- Closes the back of a robot's elbow reducer and centres its motor. Datum: the reducer's back, z = 0, motor side positive.
- Reducer: Ø90 bore, six M5 threads 10 deep on Ø108, and an O-ring at Ø96 in its face.
- Motor: flange at z = 20, Ø70 pilot 3 high, four M6 screws on Ø90, 45° from the first M5. Its torque is 7 N m at peak.
- A Ø30 gear sleeve turns in the middle, at up to 3,400 rpm. Its lip seal is 30 × 42 × 7 and holds the reducer's grease.
- Fresh grease comes in through an M10 × 1 pipe at the rim, at 150° and z = 9, and must reach the reducer's inside.
- Flange and reducer go in together through a Ø122 bore.
- 300 a year.

Everything that matters here is concentric: reducer spigot, seal seat and motor pilot. That makes it a turned part, in 6061-T6, because it rides on the arm and 7 N m is a light load.

The disc is Ø120, so it passes the Ø122 bore with 1 mm to spare all round, and 20 thick, which sets the motor's distance. A Ø90 spigot, 3 high, centres it, and the seal sits in a Ø42 seat bored from that end.

The six M5 heads are sunk 8 mm below the motor's face. With 12 mm under each head, a 20 mm screw has 8 mm of thread in the reducer. The motor's M6 holes are blind, with 1.5 mm left under the drill point, so grease cannot creep up them.

Grease enters by a radial hole that ends 36 mm from the centre. A Ø6 hole leads from there to the reducer.

The model, in build123d:

```python
"""J3 motor flange."""

import math
from build123d import *

class Sizes:
    """The named sizes of one piece or unit."""

    def __init__(self, **sizes):
        vars(self).update(sizes)


LEAD = 0.5  # lead-in chamfer of seats and spigots
FIT = 0.03  # play of a spigot, taken off the spigot
PITCH = {3: 0.5, 4: 0.7, 5: 0.8, 6: 1, 8: 1.25, 10: 1.5, 12: 1.75, 16: 2, 20: 2.5}  # ISO 261 coarse
CLEAR = {3: 3.4, 4: 4.5, 5: 5.5, 6: 6.6, 8: 9, 10: 11, 16: 18, 20: 22}  # ISO 273
SINK = {3: 6, 4: 8, 5: 9.5, 6: 11}  # counterbores and spot faces
POINT = math.tan(math.radians(90 - 118 / 2))  # height of a drill's point over its radius
MARK = Sizes(d=3, depth=2.5, over=3)  # defaults of a drilled hole; only over is used here
SERVO_80 = Sizes(frame=80, corner=10, pilot=70, pilot_h=3, circle=90, screws=4, m=6, thread=14, flange=8, stator=70, brake=76, cap=66, cap_l=24, length=120, rotor=42, shaft=19, shaft_l=35, key=(6, 6, 25), plug=(14, 20, 18), encoder=51)
RV3 = Sizes(od=145, flange=18, circle=134, screws=12, m=6, thread=14, pilot=122, depth=28, nose=116, nose_z=25, carrier=100, face=31, out_circle=74, out_screws=10, out_m=8, ratio=81,
            back_circle=108, back_m=5, spigot=90, o_ring=(94, 2), adapter=20, sink=8, sleeve=30, seal=42, port=17, outlet=180, inlet=150, link=36, dowel=6, motor=SERVO_80)
SPIGOT_H = 3
SEAL_W = 7
PLUG = Sizes(m=10, pitch=1, length=8, collar=14, collar_h=3, thread=11, way=6, access=18, flange_z=9)  # DIN 908 and DIN 906 grease plugs, their ports and ways
X, Y, Z = Vector(1, 0, 0), Vector(0, 1, 0), Vector(0, 0, 1)


def facing(at, way, x=None):
    """A face at a point; its z points out of the metal."""
    return Plane(origin=at, z_dir=way, x_dir=x or (Y if abs(way.X) > 0.5 else X)).location


def ring(face, circle, count, start=0):
    return [face * Rot(0, 0, start + 360 * k / count) * Pos(circle / 2, 0, 0) for k in range(count)]


def polar(r, angle):
    return r * math.cos(math.radians(angle)), r * math.sin(math.radians(angle))


def motor_screws(face, motor):
    return ring(face, motor.circle, motor.screws, 45)


def radial(face, angle, r, z):
    """A place on a rim about the z of a face."""
    return face * Rot(0, 0, angle) * facing((r, 0, z), X)


O = Location()


def spun(points):
    """The solid that an outline of (radius, z) sweeps round Z."""
    outline = [p for k, p in enumerate(points) if p != points[k - 1]]
    return Solid.revolve(Face(Wire.make_polygon([(r, 0, z) for r, z in outline])), 360, Axis.Z)


def tap_drill(m, pitch=None):
    return round(m - (pitch or PITCH[m]) + 0.01, 1)


def drilled(m, depth):
    """How deep the hole under a blind thread is drilled."""
    return depth + max(3 * PITCH[m], 2)


class Round(BasePartObject):
    """A cylinder, or a cone that narrows by its draft, from z0 to z1."""

    def __init__(self, d, z0, z1, draft=0, mode=Mode.ADD):
        super().__init__(spun([(0, z0), (d / 2, z0), (d / 2 - abs(z1 - z0) * math.tan(math.radians(draft)), z1), (0, z1)]), mode=mode)


class Bore(BasePartObject):
    """A flat-bottomed hole below a face, with its lead-in; it also clears what stands over the face."""

    def __init__(self, d, depth, lead=0, over=0):
        super().__init__(spun([(0, over), (d / 2 + lead, over), (d / 2 + lead, 0), (d / 2, -lead), (d / 2, -depth), (0, -depth)]), mode=Mode.SUBTRACT)


class Tapped(BasePartObject):
    """A thread at its major diameter, with the drilled hole and its point below."""

    def __init__(self, m, depth, over=0):
        r, end = tap_drill(m) / 2, -drilled(m, depth)
        super().__init__(spun([(0, over), (m / 2, over), (m / 2, -depth), (r, -depth), (r, end), (0, end - r * POINT)]), mode=Mode.SUBTRACT)


class Drilled(BasePartObject):
    """A blind hole with the drill's point; it also clears what stands over the face."""

    def __init__(self, d=MARK.d, depth=MARK.depth, over=MARK.over):
        super().__init__(spun([(0, over), (d / 2, over), (d / 2, -depth), (0, -depth - d / 2 * POINT)]), mode=Mode.SUBTRACT)


def rims(part, *circles):
    """The circular edges about Z that have these (diameter, z)."""
    return [e for e in part.edges().filter_by(GeomType.CIRCLE) if any(abs(e.radius - d / 2) < 1e-3 and (e.arc_center - Vector(0, 0, z)).length < 1e-3 for d, z in circles)]


def grease_inlet(rv):
    """The port in a motor flange's rim, and the way from it to the reducer's back."""
    return radial(O, rv.inlet, rv.pilot / 2 - 1, PLUG.flange_z), facing((*polar(rv.link, rv.inlet), -SPIGOT_H), -Z)


rv = RV3

motor, od = rv.motor, rv.pilot - 2
with BuildPart() as flange:
    Round(od, 0, rv.adapter)
    Round(rv.spigot - FIT, -SPIGOT_H, 0)
    chamfer(rims(flange, (od, 0), (od, rv.adapter), (rv.spigot - FIT, -SPIGOT_H)), LEAD)
    with Locations((0, 0, rv.adapter)):
        Bore(motor.pilot, motor.pilot_h + 1, LEAD)
        Hole(rv.sleeve / 2 + 2)
    with Locations(facing((0, 0, -SPIGOT_H), -Z)):
        Bore(rv.seal, SEAL_W + 0.5, LEAD)
    with Locations(*ring(Pos(0, 0, rv.adapter), rv.back_circle, 6)):
        CounterBoreHole(CLEAR[rv.back_m] / 2, SINK[rv.back_m] / 2, rv.sink)
    with Locations(*motor_screws(Pos(0, 0, rv.adapter), motor)):
        Tapped(motor.m, motor.thread)
    port, link = grease_inlet(rv)
    with Locations(port):
        Bore(PLUG.m, PLUG.thread)
        Drilled(tap_drill(PLUG.m, PLUG.pitch), od / 2 - rv.link)
    with Locations(link):
        Drilled(PLUG.way, SPIGOT_H + PLUG.flange_z)

result = flange.part
```
